Back half of an outdoor charger's housing, 20,000 a year. It stays on the wall and carries live electronics. Datum: housing centre, x right, y up, z forward from the joint; mm.

- Front half: outline 200 × 330, corners R50. M4 screws at (±71, ±64) and (±71, ±138) clamp it at z 0; round each, a 7 × 1.5 O-ring seals on the face of this half's boss. Its tongue, 2.5 deep, runs 3.1 inside the outline and presses a 2.8 silicone cord by 20 to 30%.
- Wall plate: 2 thick, front at z −70. Slots 9.6 wide at (±28, ±85), behind them 16 mm washers. Window 44 × 110 in the middle. Locking M4 from below at (24, −130, −61).
- Boards, undersides z −57: 2.9 tapping screws at (±59, 70), (±59, 114), (±60, 54), (−49, −3), (−58, −41), (17, 30), (38, −39).
- M25 gland from below at x −32, z −45; its 30 mm stay inside the outline.
- Vent, 12 across, at (40, −146).
- Clip screws M4: (82.5, 100, −7.2), (37, −58, −52.2).

Loads: 46 N m about z −70; 300 N pull at y −90.5. IP54, −25 to +45 °C.

Live parts outdoors and this many bosses call for a flame-retardant moulding: PC V0, 2.8 mm walls.

The shell has two steps. A rim carries the joint; behind a ledge at z −20 a tub of 152 × 262 goes back to z −70. Under the tub about 35 mm stay free, enough for the 30 mm gland. At y ±64 the tub would leave the front screws' bosses hanging in the air, so notches in its sides bring the ledge in under them.

The seal groove is 3.5 wide with its floor at z −4.6. Under the 2.5 tongue that leaves 2.1 for the 2.8 cord: 25%.

The M4 threads are brass inserts. Those for the front screws and the studs sit in blind holes, so no water passes them. The front bosses are also cored from behind, which keeps them from sinking.

Four studs, 9 across and 2.5 high, leave 0.5 play on the 2 mm plate. The 46 N m puts about 135 N on each upper stud, the 300 N pull 155 N on each lower one.

The shell is filled through a sprue at the middle of its back, whose 2.5 high stub stands in the plate's window. As drawn the stub widens away from the shell, from 6 to 6.3, and would lock in the mould. It must narrow instead, from 6 to 5.7, before the tool is cut.

The part in build123d (millimetres):

```python
"""Rear shell."""

from math import atan2, cos, degrees, radians, sin, sqrt, tan
from build123d import *

BODY = (100, 165, 1430, 1500, 50)
WALL = 2.8
DRAFT = 1
FOOT = 4
TONGUE = 1.8
SCREW_X, CORNER_Y, WAIST_Y = 71, 138, 64  # the screws go in from the front
SHELL_SCREWS = [(x, y) for x in (-SCREW_X, SCREW_X) for y in (-CORNER_Y, -WAIST_Y, WAIST_Y, CORNER_Y)]
SCREW_RIBS = [Location((x, y), degrees(atan2(y / 2 if abs(y) == CORNER_Y else 0, x))) for x, y in SHELL_SCREWS]  # toward the nearest wall
INSERT_D = 5
INSERT_L = 8
M4_BOSS = 9.5
SHELL_BOSS = 11
TAP_HOLE = 2.4
TAP_BOSS = 6.4
TAP_DEPTH = 8.8
REVEAL, RIM_W, RIM_Z = 0.3, 7, -7
SEAL_INSET = FOOT - TONGUE / 2
GROOVE_W = 3.5
GROOVE_Z = -4.6
LEDGE_Z, BACK_Z = -20, -70
FLUTE_X, FLUTE_W = 67.9, 8  # notches in the tub's sides, which carry the waist's bosses
TUB_W, TUB_H, TUB_R, TUB_DRAFT, TUB_EDGE = 152, 262, 24, 2, 5
ENTRY = Plane((0, -TUB_H / 2, LEDGE_Z), (1, 0, 0), (0, -cos(radians(TUB_DRAFT)), -sin(radians(TUB_DRAFT))))  # the tub's underside
GLAND_AT, GLAND_HOLE = (-32, -25), 25.4  # gland hole M25
CATCH = Plane((24, -130, -61), (1, 0, 0), (0, -1, 0))  # a tab of the wall plate bears on the locking screw's insert and on a pad round it
VENT_AT = (40, -146)
VENT_HOLE = 4
STUDS, STUD_D, STUD_H = [(x, y) for x in (-28, 28) for y in (-85, 85)], 9, 2.5
SPRUE_D = 6
SIDE_HOLES = [(ENTRY.from_local_coords(GLAND_AT), GLAND_HOLE, WALL), (CATCH.origin, INSERT_D, INSERT_L)]
FINE_DRAFT = 0.6
BOARD_Z = -57
POWER_Y = 5
POWER_SCREWS = [(-60, 49), (60, 49), (-49, -8), (-58, -46), (17, 25), (38, -44)]
CONTROL_Y = 92
CONTROL_SCREWS = [(x, y) for x in (-59, 59) for y in (-22, 22)]
BOARD_SCREWS = [(x, y + POWER_Y) for x, y in POWER_SCREWS] + [(x, y + CONTROL_Y) for x, y in CONTROL_SCREWS]
CLIP_BOSS_H = INSERT_L + 2
POWER_BOSS_H = 15
REAR_CLIP = Pos(82.5, 100, LEDGE_Z + WALL + CLIP_BOSS_H)
POWER_CLIP = Pos(37, -58, BACK_Z + WALL + POWER_BOSS_H) * Rot(0, 0, 180)
BASE = (Align.CENTER, Align.CENTER, Align.MIN)
CUT = Mode.SUBTRACT


def outline(sizes, inset=0):
    """Eight tangent arcs: bowed or hollow sides, bowed ends and round corners."""
    w, h, side, end, corner = (size - inset for size in sizes)
    a, b = Vector(w - side, 0), Vector(0, h - end)
    ra, rb, span, way = abs(side - corner), end - corner, (b - a).length, (b - a).normalized()
    along = (ra**2 - rb**2 + span**2) / (2 * span)
    c = max((a + way * along + Vector(-way.Y, way.X) * s * sqrt(ra**2 - along**2) for s in (-1, 1)), key=lambda v: v.Y)
    p, q = a + (c - a).normalized() * abs(side), b + (c - b).normalized() * end
    with BuildSketch() as plan:
        with BuildLine():
            for s in (-1, 1):
                ThreePointArc((s * p.X, -p.Y), (s * w, 0), (s * p.X, p.Y))
                ThreePointArc((-q.X, s * q.Y), (0, s * h), (q.X, s * q.Y))
                for t in (-1, 1):
                    RadiusArc((s * p.X, t * p.Y), (s * q.X, t * q.Y), -s * t * corner)
        make_face()
    return plan.face()


def oblong(x0, y0, x1, y1, corner=0):
    with BuildSketch() as plan:
        with Locations(((x0 + x1) / 2, (y0 + y1) / 2)):
            Rectangle(x1 - x0, y1 - y0)
        if corner:
            fillet(plan.vertices(), corner)
    return plan.face()


def drafted(face, z0, z1, draft=DRAFT):
    """The face at z0, drawn to z1 and narrowing on the way (widening with a negative draft)."""
    face = face if face.normal_at().Z > 0 else -face
    solid = Solid.extrude(face, (0, 0, abs(z1 - z0)))
    if draft:
        sides = [f for f in solid.faces() if abs(f.normal_at().Z) < 0.5]
        solid = solid.draft(sides, Plane.XY, draft)
    return Pos(0, 0, z0) * (solid if z1 > z0 else solid.mirror(Plane.XY))


def post(d, z0, z1, draft=DRAFT, mode=Mode.ADD):
    """A boss or a cored hole at each current place: d across at z0, narrowing toward z1."""
    with Locations(Location((0, 0, z0), (0 if z1 > z0 else 180, 0, 0))):
        if draft:
            Cone(d / 2, d / 2 - abs(z1 - z0) * tan(radians(draft)), abs(z1 - z0), align=BASE, mode=mode)
        else:
            Cylinder(d / 2, abs(z1 - z0), align=BASE, mode=mode)


def rear_form(inset):
    """The rear shell's two steps, set in from the outside."""
    with BuildPart() as form:
        add(drafted(outline(BODY, RIM_W - WALL + inset), 0, LEDGE_Z + inset, TUB_DRAFT))
        chamfer(form.edges().group_by(Axis.Z)[0], 3 - 0.6 * inset)
        w, h = TUB_W / 2 - inset, TUB_H / 2 - inset
        lean = inset * tan(radians(TUB_DRAFT))
        add(drafted(oblong(-w - lean, -h - lean, w + lean, h + lean, TUB_R - inset), LEDGE_Z + inset, BACK_Z + inset, TUB_DRAFT))
        fillet(form.edges().group_by(Axis.Z)[0], TUB_EDGE - inset)
        fillet([e for e in form.edges() if abs(e.center().Z - LEDGE_Z - inset) < 0.01 and abs(e.center().X) < w + 1 and abs(e.center().Y) < h + 1], 1.2 + inset)
        half = FLUTE_W / 2 + inset
        flute = drafted(oblong(FLUTE_X - inset, -half, BODY[0], half, half - 0.1), LEDGE_Z + inset, BACK_Z - 1, -DRAFT)
        add([Pos(0, y) * Rot(0, 0, turn) * flute for y in (-WAIST_Y, WAIST_Y) for turn in (0, 180)], mode=CUT)
    return form.part


floor, stud_z = BACK_Z + WALL, BACK_Z - STUD_H
with BuildPart() as ribs:  # they tie the screws' bosses to the rim
    with Locations(*SCREW_RIBS):
        add(drafted(oblong(INSERT_D / 2 + 1, -0.7, BODY[0] - SCREW_X, 0.7), -2, LEDGE_Z + 1, -FINE_DRAFT))
    add(rear_form(WALL / 2), mode=Mode.INTERSECT)
with BuildPart() as shell:
    add(rear_form(0))
    add(drafted(outline(BODY), -REVEAL, RIM_Z, TUB_DRAFT))
    add(rear_form(WALL), mode=CUT)
    split(bisect_by=Plane.XY.offset(-REVEAL), keep=Keep.BOTTOM)
    add(drafted(outline(BODY, SEAL_INSET - GROOVE_W / 2), GROOVE_Z, 0, -DRAFT) - drafted(outline(BODY, SEAL_INSET + GROOVE_W / 2), GROOVE_Z, 0), mode=CUT)
    add(ribs.part)
    with Locations(*SHELL_SCREWS):
        post(SHELL_BOSS, 0, LEDGE_Z + WALL, -FINE_DRAFT)
        post(INSERT_D, 0, -INSERT_L - 1, 0, CUT)
        post(INSERT_D, -INSERT_L - 1 - WALL, LEDGE_Z, -DRAFT, CUT)
    for place, high in ((REAR_CLIP, CLIP_BOSS_H), (POWER_CLIP, POWER_BOSS_H)):
        with Locations(place):
            post(M4_BOSS, 0, -high, -DRAFT)
            post(INSERT_D, 0, -INSERT_L - 1, 0, CUT)
            post(INSERT_D, -INSERT_L - 1, -high, DRAFT, CUT)
    with Locations(*BOARD_SCREWS):
        post(TAP_BOSS, BOARD_Z, floor, -DRAFT)
        post(TAP_HOLE, BOARD_Z, BOARD_Z - TAP_DEPTH, 0, CUT)
    with Locations(*STUDS):
        post(STUD_D, BACK_Z, stud_z)
        post(M4_BOSS, floor, stud_z + INSERT_L + 3)
        post(INSERT_D, stud_z, stud_z + INSERT_L + 1, 0, CUT)
    post(SPRUE_D, BACK_Z, stud_z, -3)
    x, y, z = CATCH.origin
    add(drafted(oblong(x - M4_BOSS / 2, y + 1.5, x + M4_BOSS / 2, y + INSERT_L + 3), floor - 0.5, z + M4_BOSS / 2))
    with Locations(CATCH):
        post(M4_BOSS, 0, -WALL, 0)
    for place, d, depth in SIDE_HOLES:
        with Locations(Location(place, (90, 0, 0))):
            post(d, 1, -depth - 1, 0, CUT)
    with Locations(VENT_AT):
        post(VENT_HOLE, LEDGE_Z, LEDGE_Z + WALL, 0, CUT)

result = shell.part
```
